A dark band must close the nose of a pool cleaner's shell flush with its surface, hold two range sensors that look straight ahead, and frame polycarbonate light pieces: a status lens 144 mm wide and a row of six blocks round each corner, with a tail that runs on past the band's rear end, all reaching down from its upper edge. Measured from the deck behind it and the front axle, it stands on a ledge 5.5 mm up, where the nose is 50 mm ahead, and ends under the top panel 31 mm up, where the nose is 26 mm ahead; it wraps back to 70 mm behind the axle on both flanks. The sensors, with bodies of 13 mm and noses of 9 mm, sit 55 mm to either side, 19 mm up, with their shoulders 25 mm ahead of the axle; the deck can be reached from below, and has three screw holes of 3.2 mm, one 36 mm ahead of the axle on the middle line and two 29.5 mm ahead, 79 mm to either side, and a drain hole of 5 mm, 38.5 mm ahead and 10 mm to the left; 20,000 visors a year face sun, chlorinated water and light knocks.

Polycarbonate takes knocks and welds to the light pieces, which are of the same plastic. The band is moulded 2.5 mm thick and follows the shell's surface.

The nose leans back by more than 40 degrees, so a sensor can't sit square in the skin. Each gets a 12 mm well from the front, ending in a 2 mm web with a 9 mm hole. The sensor's shoulder bears on the upright back of that web, and is glued to it. A slide forms both wells.

The notches for lens and corner blocks are open at the upper edge, so the mould needs no slide for them, and the top panel covers their ends. The lens has 0.2 to 0.3 mm of play at each end.

Three bosses reach down to the deck and take screws from below, so no head shows. The middle of the face is sunk by 0.6 mm.

The part in build123d (millimetres):

```python
"""Visor. x: to the robot's left, y: rearward from the front axle, z: up from the pool's floor; the deck lies at z = 177."""

import functools
import math
from build123d import *

WALL = 2.5
FINE = 0.6
SEAM = 0.3
SMALL_PILOT = 2.3
SMALL_BOSS = 6.2
SIDES = (1, -1)  # left, right


def pairs(*points):
    """Each point on the left, and its twin on the right."""
    return [(side * x, *rest) for x, *rest in points for side in SIDES]


def polar(r, angle, x=0, y=0):
    return x + r * math.cos(math.radians(angle)), y + r * math.sin(math.radians(angle))


NOSE_BOW, TAIL_BOW, SIDE_BOW, WAIST = 700, 700, 4000, 150
RIM_Z = 151
SKIN = [(126, -73, 335, 146.5, 54, 37), (152, -71, 333.5, 145.5, 54, 38), (178, -54, 331, 141, 56, 41), (204, -30, 328, 132, 58, 44), (230, -4, 325, 121, 58, 44)]
DOME_R = 1800
DOME_Y = 65
DOME_TOP = 215
HEM_Z = 144.5
HEM_SLOPE = 1.9
DECK_Z = 177
BROW = 5
VISOR_Z = 182.5
VISOR_END = 70
VISOR_CORNER = 10
BAR_Z = 199
BAR_SLOPE = 2
BAR_CENTRE = (70, 30)
BAR_WAY = -35
BAR_FIRST = -25
BAR_PITCH = 12.8
BAR_BLOCK = 9.2
BAR_BLOCKS = 6
LENS_HALF, LENS_Z = 72, 203.5
FACET = ((60, 186), (LENS_HALF, LENS_Z + 1))
FACET_DEEP = 0.6
SENSORS, SENSOR_Y, SENSOR_NOSE, SENSOR_WELL = pairs((55, 196)), -25, 9, 12
VISOR_SCREWS, VISOR_GATE = [(0, -36), *pairs((79, -29.5))], (10, -38.5)  # the gate's pad stands over a drain hole in the deck


def spots(points, d, plane):
    with BuildSketch(plane) as sketch:
        with Locations(*points):
            Circle(d / 2)
    return sketch.sketch


def lean(height, angle=FINE):
    return abs(height) * math.tan(math.radians(angle))


def bosses(points, d, root, tip, plane=Plane.XY, mode=Mode.ADD, draft=FINE):
    """Round drafted bosses, d across at the tip; subtracted, they are wells with their mouth at root."""
    way = plane.z_dir * math.copysign(1, tip - root)
    add([Solid.make_cone(d / 2 + lean(tip - root, draft), d / 2, abs(tip - root), Plane(plane.from_local_coords((*p, root)), z_dir=way)) for p in points], mode=mode)


def holes(points, d, start, end, plane=Plane.XY):
    extrude(spots(points, d, plane.offset(start)), end - start, mode=Mode.SUBTRACT)


def pilots(points, d, mouth, floor, plane=Plane.XY):
    """Cored holes for thread-forming screws, d across where the thread bites."""
    bosses(points, d - 2 * lean(abs(floor - mouth) - 5), mouth, floor, plane, Mode.SUBTRACT)


def oblong(points, size, z, corner=0, plane=Plane.XY):
    with BuildSketch(plane.offset(z)) as sketch:
        with Locations(*points):
            RectangleRounded(*size, corner) if corner else Rectangle(*size)
    return sketch.sketch


def pads(points, size, root, tip, corner=0, draft=FINE, plane=Plane.XY, mode=Mode.ADD):
    """Ribs, pads and (subtracted) pockets: size at root, narrowing toward tip."""
    less = lean(tip - root, draft)
    narrow = (size[0] - 2 * less, size[1] - 2 * less)
    add([Solid.make_loft([oblong([p], size, root, corner, plane).wire(), oblong([p], narrow, tip, corner and corner - less, plane).wire()], ruled=True)
         if corner else Solid.make_wedge(size[0], abs(tip - root), size[1], less, less, size[0] - less, size[1] - less, wedge_plane(plane, p, size, root, tip)) for p in points], mode=mode)


def wedge_plane(plane, point, size, root, tip):
    way = math.copysign(1, tip - root)
    return Plane(plane.from_local_coords((point[0] - size[0] / 2, point[1] + way * size[1] / 2, root)), x_dir=plane.x_dir, z_dir=plane.y_dir * -way)


def outline(points, plane):
    """A closed outline; a third number rounds that corner."""
    with BuildSketch(plane) as sketch:
        with BuildLine():
            Polyline(*(p[:2] for p in points), close=True)
        make_face()
        for x, y, r in (p for p in points if len(p) == 3):
            fillet(vertices().sort_by_distance((x, y))[0], r)
    return sketch.sketch


def across(profile, mode, half=200):
    """A side view of (y, z) run through the whole width."""
    extrude(outline(profile, Plane.YZ.offset(-half)), 2 * half, dir=(1, 0, 0), mode=mode)


def above(z):
    return Plane.XY.offset(z)


def plan(z, front, rear, half, front_corner, rear_corner, less=0):
    """An outline seen from above: four bows and four corners, set in by less."""
    with BuildSketch(above(z)) as sketch:
        with Locations((0, front + NOSE_BOW)):
            Circle(NOSE_BOW - less)
        with Locations((0, rear - TAIL_BOW)):
            Circle(TAIL_BOW - less, mode=Mode.INTERSECT)
        for side in SIDES:
            with Locations(Location((side * (half - SIDE_BOW), WAIST), 90)):
                Circle(SIDE_BOW - less, mode=Mode.INTERSECT)
        fillet([v for v in sketch.vertices() if v.Y < WAIST], front_corner - less)
        fillet([v for v in sketch.vertices() if v.Y > WAIST], rear_corner - less)
    return sketch.sketch


@functools.cache
def dome(depth=0):
    """All that lies depth or more under the top surface."""
    ball = Solid.make_sphere(DOME_R - depth, Plane((0, DOME_Y, DOME_TOP - DOME_R), x_dir=(0, 0, -1), z_dir=(1, 0, 0)))
    return (Solid.make_box(340 - depth, 480 - depth, 150, Plane((depth / 2 - 170, depth / 2 - 105, 100 + depth))) & ball).solid()


@functools.cache
def flanks(depth=0):
    """The shell's side surface, depth inside it; the nose leans back, so it is set in further."""
    return Solid.make_loft([plan(z, front + depth * 0.3 * (z > RIM_Z + 1), *rest, depth * 1.04).wire() for z, front, *rest in SKIN])


HEM, SILL = (Plane((0, 0, z), x_dir=(1, 0, 0), z_dir=(0, lean(1, slope), 1)) for z, slope in ((HEM_Z, HEM_SLOPE), (BAR_Z, BAR_SLOPE)))


def sill(y, more=0):
    """A point of the side view on the bar's lower edge, or more above it."""
    return y, BAR_Z - y * lean(1, BAR_SLOPE) + more


@functools.cache
def visor_band(outer, inner):
    """The layer between two depths of the shell's side, from the ledge up to the top panel."""
    with BuildPart() as band:
        add(flanks(outer))
        pads([(0, 20)], (400, 200), VISOR_Z, 225, draft=0, mode=Mode.INTERSECT)
        add(dome(BROW), mode=Mode.INTERSECT)
        add(flanks(inner), mode=Mode.SUBTRACT)
    return band.part


def bar_way(side):
    """The way in which a corner bar's blocks slide out through the visor."""
    x, y = polar(1, BAR_WAY)
    return Vector(side * x, y, -y * lean(1, BAR_SLOPE))


def bar_slabs(side, root, tip, grow):
    """The blocks of a corner bar and its long tail."""
    plane = Plane((side * BAR_CENTRE[0], BAR_CENTRE[1], 0), x_dir=(bar_way(side).X, bar_way(side).Y, 0), z_dir=(0, 0, 1))
    with BuildPart() as slabs:
        pads([(55, side * (BAR_FIRST + BAR_PITCH * k)) for k in range(BAR_BLOCKS)], (80, BAR_BLOCK + grow), root, tip, plane=plane)
        pads([(40, side * (BAR_FIRST + BAR_PITCH * BAR_BLOCKS - BAR_BLOCK / 2 + 40))], (110, 80 + grow), root, tip, plane=plane)
    return slabs.part


def visor_notches():
    with BuildPart() as notches:
        add([bar_slabs(side, 212, 190, 0.5) for side in SIDES])
        split(bisect_by=SILL)
        pads([(0, -30)], (2 * LENS_HALF + 0.6, 40), 212, LENS_Z)
    return notches.part


SENSOR_SEAT = Plane((0, SENSOR_Y - 0.07, SENSORS[0][1]), x_dir=(1, 0, 0), z_dir=(0, -1, lean(1)))


def behind_visor(top):
    with BuildPart() as room:
        across([(0, VISOR_Z), (VISOR_END - 2 - SEAM, VISOR_Z, VISOR_CORNER), sill(VISOR_END, 1), (VISOR_END + 0.3, top), (150, top), (150, DECK_Z), (0, DECK_Z)], Mode.ADD)
    return room.part


tube = SENSOR_WELL / 2 + 2
with BuildPart() as behind:  # sensor wells and screw bosses
    with BuildSketch(Plane.XZ.offset(-SENSOR_Y - 1)):
        with Locations(*SENSORS):
            Circle(tube)
            Polygon((-tube, 0), (tube, 0), (tube + 0.3, 14), (-tube - 0.3, 14), align=None)
    extrude(amount=25)
    split(bisect_by=SENSOR_SEAT)
    bosses(VISOR_SCREWS, SMALL_BOSS, 208, DECK_Z)
    bosses([VISOR_GATE], 3, 208, DECK_Z)
    add(flanks(WALL / 2), mode=Mode.INTERSECT)
    add(dome(BROW + 1), mode=Mode.INTERSECT)
with BuildPart() as visor:
    add(visor_band(0, WALL))
    add(behind.solids().sort_by(Axis.X))
    with BuildPart(mode=Mode.SUBTRACT):  # the sunk middle
        extrude(outline([*FACET, *[(-x, z) for x, z in FACET[::-1]]], Plane.XZ), 80, dir=(0, -1, 0))
        add(flanks(FACET_DEEP), mode=Mode.SUBTRACT)
    add(behind_visor(225), mode=Mode.SUBTRACT)
    add(visor_notches(), mode=Mode.SUBTRACT)
    bosses(SENSORS, SENSOR_WELL, 60, 2 - SENSOR_Y, Plane.XZ, Mode.SUBTRACT)
    holes(SENSORS, SENSOR_NOSE, 3 - SENSOR_Y, -SENSOR_Y, Plane.XZ)
    pilots(VISOR_SCREWS, SMALL_PILOT, DECK_Z, DECK_Z + 16)

result = visor.part
```
